A mixer's column is pulled down on its bench by a threaded pipe. This part closes the column's foot and passes the pull from pipe to column. Heights are from its lower face.

- Column: stainless tube; foot at 4 mm, bored to 37 mm from there up to 18 mm. Permanent joint.
- Flange: 37 mm bore from -0.5 to 4 mm, centred by this part. A stock O-ring, 34 × 1.5 mm, must keep splashes out between them.
- Pipe: M32 × 1.5, 27 mm bore, screwed in from below. It must tighten against a firm stop at 13 mm.
- Two water tubes with their fittings pass through, within a 26.5 mm circle.
- Pull: 6 kN.
- Damp surroundings; 20,000 a year.

The pull must cross from an inner thread to an outer joint within 18 mm. I turn the plug from 304 hollow bar, 36.9 mm in diameter, and braze it in the column. Over 14 mm of lap the joint carries about 4 MPa (6,000 N over 1,450 mm², less the wire groove).

From below come 10 mm of M32 thread, a relief up to 13 mm and then a shoulder with a 27 mm bore. The relief lets the pipe reach the shoulder and lock there, and the bore still passes the fittings.

The O-ring's groove is centred 2 mm up, inside the flange. Its 34.6 mm root leaves a 1.2 mm gap, so the 1.5 mm cord is squeezed by 20%. The wall between groove and thread is 1.3 mm.

A groove for braze wire lies at 15.5 mm, above the thread, where the wall is thickest.

The model, in FreeCAD:

```python
"""Bottom plug."""

import FreeCAD as App
import Part
from FreeCAD import Vector

EDGE = 0.3  # broken edges
PLAY = 0.1  # on the diameter of brazed and slip fits
FILLER_W = 1.5
FILLER_DEPTH = 1.3
COLUMN_D = 40
COLUMN_BORE = 37
SEAT_D = COLUMN_BORE - PLAY
RELIEF = 0.4
PIPE_M = 32
PIPE_BORE = 27
PLUG_L = 18
PLUG_THREAD = 10
PLUG_STOP = 13
PLUG_FILLER = 15.5
PLUG_GROOVE, PLUG_GROOVE_D, GROOVE_W = 2, 34.6, 2  # groove for the flange's O-ring


def groove(d, root, width):
    """The room of a groove between two diameters, centred on z = 0."""
    base = Vector(0, 0, -width / 2)
    return Part.makeCylinder(d / 2, width, base).cut(Part.makeCylinder(root / 2, width, base))


thread = Part.makeCylinder(PIPE_M / 2, PLUG_THREAD)
relief = Part.makeCylinder(
    (PIPE_M + RELIEF) / 2, PLUG_STOP - PLUG_THREAD, Vector(0, 0, PLUG_THREAD)
)

plug = Part.makeCylinder(SEAT_D / 2, PLUG_L)
plug = plug.makeChamfer(EDGE, [e for e in plug.Edges if e.CenterOfMass.z < EDGE])
plug = plug.cut(Part.makeCylinder(PIPE_BORE / 2, PLUG_L))
plug = plug.cut(thread)
plug = plug.cut(relief)
plug = plug.cut(groove(COLUMN_D, PLUG_GROOVE_D, GROOVE_W).translated(Vector(0, 0, PLUG_GROOVE)))
plug = plug.cut(
    groove(COLUMN_D, SEAT_D - 2 * FILLER_DEPTH, FILLER_W).translated(Vector(0, 0, PLUG_FILLER))
)

result = plug
Part.show(result)
```
